- Closes the elbow of a robot arm and carries its emergency stop button.
- Datum: cap axis, z up from the face that the cap sits on.
- Below it: a ring, 116 mm outside, with screw holes for M3 at 52.5 mm radius, at 30, 70, 110, 150, 210, 250, 290 and 330°.
- Button: fits a 16.2 mm panel hole (IEC 60947-5-1). Its head is 40 mm across and rises 20 mm above the panel; its body reaches 16 mm below, with a 22 mm nut. Wires leave sideways.
- The palm must always reach the button, but a brush against the rig should not press it.
- Dry hall. No money for a mould. 10 a year.

Ten pieces a year never repay a mould, so the cap is printed in PA12 powder. The powder carries panel and guard during the build, so they need no supports.

The panel's top is at z = 21, so the switch body ends 5 mm above the seat. The panel is 3 mm thick, and the other walls mostly 2 mm.

A guard ring surrounds the button and rises to z = 36. The head's top is at z = 41, so a palm meets it first, while a bar that brushes past from the side, below the rim, hits the guard. One that passes higher can still press the button. Between head and guard there are 11 mm at the top. Four gaps, 22 mm wide at the rim, let fingers in to pull the button out again.

The cap is 112 mm across. Eight flutes in its side sink the screws, each on a 3 mm foot, and a straight driver reaches them from above.

The model, in FreeCAD:

```python
"""Stop cap."""

import math

import FreeCAD as App
import Part
from FreeCAD import Vector

CLEAR = {3: 3.4, 4: 4.5, 5: 5.5, 6: 6.6, 8: 9}  # ISO 273 medium
CAP_R = 56
CAP_WALL = 2
CAP_FOOT = 3
CAP_EDGE = 5
CAP_SCREW_R = 52.5
FLUTE_W = 7
FLUTES = (30, 70, 110, 150, 210, 250, 290, 330)
STOP_CAP_H, STOP_PANEL, PANEL_T, GUARD_H, GUARD_R, GUARD_GAP, STOP_HOLE = 25, 21, 3, 36, (30, 48), 22, 16.2
ORIGIN = Vector(0, 0, 0)
UP = Vector(0, 0, 1)


def turn(point, angle):
    c, s = math.cos(math.radians(angle)), math.sin(math.radians(angle))
    return (point[0] * c - point[1] * s, point[0] * s + point[1] * c)


CAP_BOLTS = [turn((CAP_SCREW_R, 0), a) for a in FLUTES]


def outline(points):
    """A closed face in XZ through the points; a third number chamfers that corner."""
    found = [Vector(x, 0, z) for x, z in corners(points)]
    return Part.Face(Part.makePolygon(found + found[:1]))


def corners(points):
    found = []
    for before, here, after in zip([points[-1], *points], points, [*points[1:], points[0]]):
        if len(here) == 2:
            found.append(here)
            continue
        for other in (before, after):
            share = here[2] / math.dist(here[:2], other[:2])
            found.append((here[0] + (other[0] - here[0]) * share, here[1] + (other[1] - here[1]) * share))
    return found


def through(shape, spots, d, z0, z1):
    return shape.cut([Part.makeCylinder(d / 2, z1 - z0, Vector(x, y, z0)) for x, y in spots])


def rounded_cylinder(r, height, edge):
    """A cylinder with a rounded top edge, its seam in the first flute."""
    body = Part.makeCylinder(r, height)
    top = [e for e in body.Edges if abs(e.CenterOfMass.z - height) < 1e-6]
    return body.makeFillet(edge, top).rotated(ORIGIN, UP, FLUTES[0])


def flute(height):
    """A flute along +X, round at the screw and open to the outside."""
    r = FLUTE_W / 2
    x0, x1 = CAP_SCREW_R, CAP_SCREW_R + 10
    z = CAP_FOOT
    arc = Part.Arc(Vector(x0, r, z), Vector(x0 - r, 0, z), Vector(x0, -r, z)).toShape()
    sides = Part.makePolygon([Vector(x0, -r, z), Vector(x1, -r, z), Vector(x1, r, z), Vector(x0, r, z)])
    return Part.Face(Part.Wire([arc, *sides.Edges])).extrude(Vector(0, 0, height))


def fluted_cap(height, ceiling):
    cap = rounded_cylinder(CAP_R, height, CAP_EDGE)
    room = rounded_cylinder(CAP_R - CAP_WALL, ceiling, CAP_EDGE - CAP_WALL)
    post_r = CAP_R - CAP_SCREW_R + FLUTE_W / 2 + CAP_WALL
    room = room.cut([Part.makeCylinder(post_r, height, Vector(*turn((CAP_R, 0), a), 0)) for a in FLUTES])
    cap = cap.cut(room)
    cap = cap.cut([flute(height).rotated(ORIGIN, UP, a) for a in FLUTES])
    return through(cap, CAP_BOLTS, CLEAR[3], 0, CAP_FOOT)


inner, outer = GUARD_R
cap = fluted_cap(STOP_CAP_H, STOP_CAP_H - CAP_WALL)
cap = through(cap, [(0, 0)], 2 * inner, STOP_PANEL, STOP_CAP_H)
guard = outline([(0, STOP_PANEL - PANEL_T), (inner, STOP_PANEL - PANEL_T), (inner + 4, STOP_CAP_H - 1), (outer, STOP_CAP_H - 1), (outer - 3, GUARD_H, 2), (inner + 1, GUARD_H, 2),
                 (inner - 3, STOP_PANEL), (0, STOP_PANEL)])
guard = guard.revolve(ORIGIN, UP, 360).rotated(ORIGIN, UP, 45)  # seam in a finger gap
cap = cap.fuse(guard).removeSplitter()

gap = [(-GUARD_GAP / 2 + 4, STOP_CAP_H), (GUARD_GAP / 2 - 4, STOP_CAP_H), (GUARD_GAP / 2, GUARD_H), (-GUARD_GAP / 2, GUARD_H)]
for a in (45, 135):  # finger gaps in the guard
    slot = outline(gap).translated(Vector(0, -CAP_R, 0)).extrude(Vector(0, 2 * CAP_R, 0))
    cap = cap.cut(slot.rotated(ORIGIN, UP, a))
cap = through(cap, [(0, 0)], STOP_HOLE, 0, GUARD_H)  # IEC 60947-5-1 panel hole, 16 mm

result = cap.removeSplitter()
Part.show(result)
```
